We need the body of a 1/24 radio-controlled piste groomer: a cab in front and a lower cover behind. Datum: top of the deck's rim, front edge, centre plane.

- The deck is 158.5 x 100 mm. Upright stops stand 2 and 151 mm behind its front edge.
- Ledges on both sides have noses at y ±47.8, with 45° undersides rising from z 2.45 at y 47.0. They are centred 15.5, 97.5 and 137.5 mm back, and 10, 38 and 10 mm long.
- A servo reaches y 46 and z 21. Leads reach z 54 in the front 54 mm and z 40 behind.
- A 1.2 mm rod leaves the front on the centre plane, moving between z 9 and 19. The body must lift off over it.
- It comes off without tools, yet carries the 6 N vehicle when held by the cab.
- Four 5 mm roof lamps may be added later.
- Height limit 89 mm. Used down to -5 °C. 20 a year.

Doors, louvres and grilles in one thin skin suit a filament print, and PLA keeps such detail crisp. It prints upright on its rim, with supports under the roof, cover and window heads. The price is brittleness at -5 °C, which needs a test.

The wall is 1.2 mm. Its sides stay upright to z 25, above the servo, and only then lean in by 8°. Frames inside the windows stiffen the openings.

Six beads stand 1 mm in from the side walls, matching the ledges. With 0.25 mm of play they catch by 0.75 mm on 45° faces, so a firm pull spreads the walls and frees the body. The holding force is still to be tested.

The rod's slot is 1.8 mm wide, 19.6 mm high and open at the bottom, so the shell lifts straight off. Four roof pods are hollow, 6 mm wide and 13 mm deep inside, for the lamps. A 5 mm LED has a collar of about 5.8 mm, so a hollow of 5.4 mm would be 0.4 mm too narrow. The LED is about 8.6 mm long, which leaves 4.4 mm behind it. There a 4 mm hole through the roof leads its wires into the cab; a closed pod would give them no way. The pods are 7.8 mm wide and 7 mm high. Overall height is 75.5 mm.

The model, in CadQuery:

```python
"""Shell. Origin on top of the deck's rim, on the centre plane, 75.5 mm behind the deck's front edge; x forward, y to the left, z up."""

import math
import cadquery as cq


def slope(angle):
    return math.tan(math.radians(angle))


LEDGES = [(-62, 10), (-22, 38), (60, 10)]  # x, length; the short ones catch where the shell's corners stiffen it
CATCH = 0.8
CLIP_PLAY = 0.25
SHELL_FRONT, SHELL_BACK, SHELL_W, WALL = 75, -77, 98.5, 1.2
CREASE, ROOF, HOOD = 25, 68.5, 43
LEAN, RAKE, BACK_LEAN, CAB_BACK = 8, 16.5, 4, 18
PILLAR_R, CAB_BACK_R, ROOF_R, HOOD_R, TAIL_CHAMFER = 6, 4.5, 3.5, 3.5, 13
SCREEN_Z, SCREEN_HALF, WINDOW_R = (28.5, 61.5), (41.7, 37), 3
SIDE_WINDOW = [(26.5, 28.5), (64.5, 28.5), (54.5, 61), (28.5, 61)]
DOOR, DOOR_T, DOOR_R = [(20, 1), (66, 1), (67, 28), (56.5, 64.5), (25.5, 64.5), (22.5, 27)], 0.8, 3.5
FRAME_W, FRAME_T = 2.5, 1
HANDLE_AT, HANDLE, HANDLE_T = (29, 22.5), (6.5, 2.2), 1
LOUVRE_AT, LOUVRE, LOUVRE_T, LOUVRE_SLOT, LOUVRE_PITCH = (-53, 30), (23, 13), 1, (10, 2.2), 4
HATCH_X, HATCH, HATCH_T, HINGE_Y, HINGE = 4.5, (25, 82), 1.2, 24, (6, 2)
POD_Y, POD_W, POD_H, POD_WALL, POD_FRONT, POD_L, POD_TAIL_R = (10, 34), 7.8, 7, 0.9, 58, 13, 22  # takes a 5 mm LED with its collar
LAMP_HOLE_D = 4  # for the LED's wires, behind it
GRILLE_Y, GRILLE_Z, GRILLE_W, GROOVES, GROOVE_PITCH, GROOVE = (21.5, 37.5), 9, 9, 9, 1.35, (0.6, 0.4)
ROD_SLOT_W, ROD_SLOT_H = 1.8, 19.6
BEAD_Z = 2.3


def outline(workplane, corners, radius):
    sketch = cq.Sketch().polygon([*corners, corners[0]]).vertices().fillet(radius)
    return workplane.placeSketch(sketch)


def shell_half_width(z, inset):
    return SHELL_W / 2 - max(z - CREASE, 0) * slope(LEAN) - inset


def shell_front(z, inset):
    return SHELL_FRONT - max(z - CREASE, 0) * slope(RAKE) - inset


def shell_section(inset, top):
    """The shell seen from the front, as a prism along x."""
    right = [(shell_half_width(z, inset), z) for z in (0, CREASE, top)]
    corners = right + [(-y, z) for y, z in right[::-1]]
    return cq.Workplane("YZ").polyline(corners).close().extrude(-SHELL_BACK + 5, both=True)


def shell_body(inset):
    """Cab and rear cover as one solid, so far inside the skin."""
    levels = []
    for z in (0, CREASE, ROOF - inset):
        front, back = shell_front(z, inset), CAB_BACK + max(z - CREASE, 0) * slope(BACK_LEAN) + inset
        half = shell_half_width(z, inset)
        level = (
            cq.Sketch()
            .polygon([(back, -half), (front, -half), (front, half), (back, half), (back, -half)])
            .vertices(">X")
            .fillet(PILLAR_R - inset)
            .reset()
            .vertices("<X")
            .fillet(CAB_BACK_R - inset)
            .reset()
        )
        levels.append(level.moved(cq.Location((0, 0, z))))
    cab = cq.Workplane("XY").placeSketch(*levels).loft(ruled=True).faces(">Z").edges().fillet(ROOF_R - inset)

    back, top, bevel, joint = SHELL_BACK + inset, HOOD - inset, TAIL_CHAMFER - inset * 0.6, CAB_BACK + 3 * CAB_BACK_R
    return (
        cq.Workplane("XZ")
        .polyline([(joint, 0), (joint, top), (back + bevel, top), (back, top - bevel), (back, 0)])
        .close()
        .extrude(SHELL_W, both=True)
        .intersect(shell_section(inset, ROOF))
        .edges()
        .filter(lambda e: 0.1 < e.Center().z and e.Center().x < joint - 1 and abs(e.Center().z - CREASE) > 0.1)
        .fillet(HOOD_R - inset)
        .union(cab)
    )


def pod_arch(inset):
    r, middle = POD_W / 2 - inset, ROOF + POD_H - POD_W / 2
    base = ROOF - (0 if inset else WALL / 2)
    return (
        cq.Workplane("YZ", origin=(POD_FRONT - POD_L, 0, 0))
        .moveTo(-r, base)
        .lineTo(r, base)
        .lineTo(r, middle)
        .threePointArc((0, middle + r), (-r, middle))
        .close()
    )


tail = math.degrees(math.acos(1 - (POD_H + WALL / 2) / POD_TAIL_R))
tail_z = ROOF + POD_H - POD_TAIL_R
pod = (
    pod_arch(0)
    .extrude(POD_L)
    .union(pod_arch(0).revolve(tail, (0, tail_z), (-1, tail_z)))
    .cut(pod_arch(POD_WALL).extrude(POD_L))
)

handles = (
    cq.Workplane("XZ", origin=(HANDLE_AT[0], 0, HANDLE_AT[1]))
    .slot2D(*HANDLE)
    .extrude(SHELL_W / 2 + DOOR_T + HANDLE_T, both=True)
)
doors = (
    outline(cq.Workplane("XZ"), DOOR, DOOR_R)
    .extrude(SHELL_W, both=True)
    .intersect(shell_section(-DOOR_T, ROOF))
    .union(handles)
)

louvre_plane = cq.Workplane("XZ", origin=(LOUVRE_AT[0], 0, LOUVRE_AT[1]))
louvre_slots = louvre_plane.rarray(LOUVRE_PITCH, 1, 5, 1).slot2D(*LOUVRE_SLOT, 90).extrude(SHELL_W, both=True)
louvres = (
    cq.Workplane("XZ", origin=(LOUVRE_AT[0], 0, LOUVRE_AT[1]))
    .rect(*LOUVRE)
    .extrude(SHELL_W, both=True)
    .edges("|Y")
    .fillet(2)
    .cut(louvre_slots)
    .intersect(shell_section(-LOUVRE_T, ROOF))
)

screen = [(-SCREEN_HALF[0], SCREEN_Z[0]), (SCREEN_HALF[0], SCREEN_Z[0]), (SCREEN_HALF[1], SCREEN_Z[1]), (-SCREEN_HALF[1], SCREEN_Z[1])]
# inner frames round the three windows
screen_frame = (
    cq.Workplane("YZ", origin=(POD_FRONT, 0, 0)).polyline(screen).close().offset2D(FRAME_W, "arc").extrude(SHELL_W)
)
frames = (
    cq.Workplane("XZ")
    .polyline(SIDE_WINDOW)
    .close()
    .offset2D(FRAME_W, "arc")
    .extrude(SHELL_W, both=True)
    .union(screen_frame)
    .intersect(shell_body(WALL / 2))
    .cut(shell_body(WALL + FRAME_T))
)

shell = shell_body(0).union(doors).union(louvres)
for y in POD_Y:
    for way in (-1, 1):
        shell = shell.union(pod.translate((0, way * y, 0)))

hatch = cq.Workplane("XY", origin=(HATCH_X, 0, HOOD)).rect(*HATCH).extrude(HATCH_T).edges("|Z").fillet(3)
hinges = (
    cq.Workplane("XY", origin=(HATCH_X - HATCH[0] / 2 + HINGE[1], 0, HOOD + HATCH_T))
    .pushPoints([(0, -HINGE_Y), (0, HINGE_Y)])
    .slot2D(*HINGE, 90)
    .extrude(HATCH_T / 2)
)
shell = shell.union(hatch).union(hinges).cut(shell_body(WALL)).union(frames)

side_windows = outline(cq.Workplane("XZ"), SIDE_WINDOW, WINDOW_R).extrude(SHELL_W, both=True)
windscreen = outline(cq.Workplane("YZ", origin=(POD_FRONT, 0, 0)), screen, WINDOW_R).extrude(SHELL_FRONT - POD_FRONT)
grille = (
    cq.Workplane("YZ", origin=(SHELL_FRONT, 0, 0))
    .pushPoints(
        [
            (way * y, GRILLE_Z + (i - (GROOVES - 1) / 2) * GROOVE_PITCH)
            for y in GRILLE_Y
            for way in (-1, 1)
            for i in range(GROOVES)
        ]
    )
    .rect(GRILLE_W, GROOVE[0])
    .extrude(-GROOVE[1])
)
rod_slot = cq.Workplane("YZ", origin=(SHELL_FRONT, 0, 0)).slot2D(2 * ROD_SLOT_H, ROD_SLOT_W, 90).extrude(-2 * WALL)
lamp_holes = (  # from the pods into the cab
    cq.Workplane("XY", origin=(POD_FRONT - POD_L + LAMP_HOLE_D / 2 + 0.3, 0, ROOF))
    .pushPoints([(0, way * y) for y in POD_Y for way in (-1, 1)])
    .circle(LAMP_HOLE_D / 2)
    .extrude(1.5 * WALL, both=True)
)
shell = shell.cut(side_windows).cut(windscreen).cut(grille).cut(rod_slot).cut(lamp_holes)

wall, reach = SHELL_W / 2 - WALL, CLIP_PLAY + CATCH - 0.05  # beads that catch under the deck's ledges
bead = [(wall, BEAD_Z - 0.4 - reach), (wall - reach, BEAD_Z - 0.4), (wall - reach, BEAD_Z + 0.1), (wall, BEAD_Z + 0.1 + reach)]
for way in (-1, 1):
    for x, length in LEDGES:
        shell = shell.union(
            cq.Workplane("YZ", origin=(x, 0, 0))
            .polyline([(way * y, z) for y, z in bead])
            .close()
            .extrude(length / 2, both=True)
        )

result = shell
```
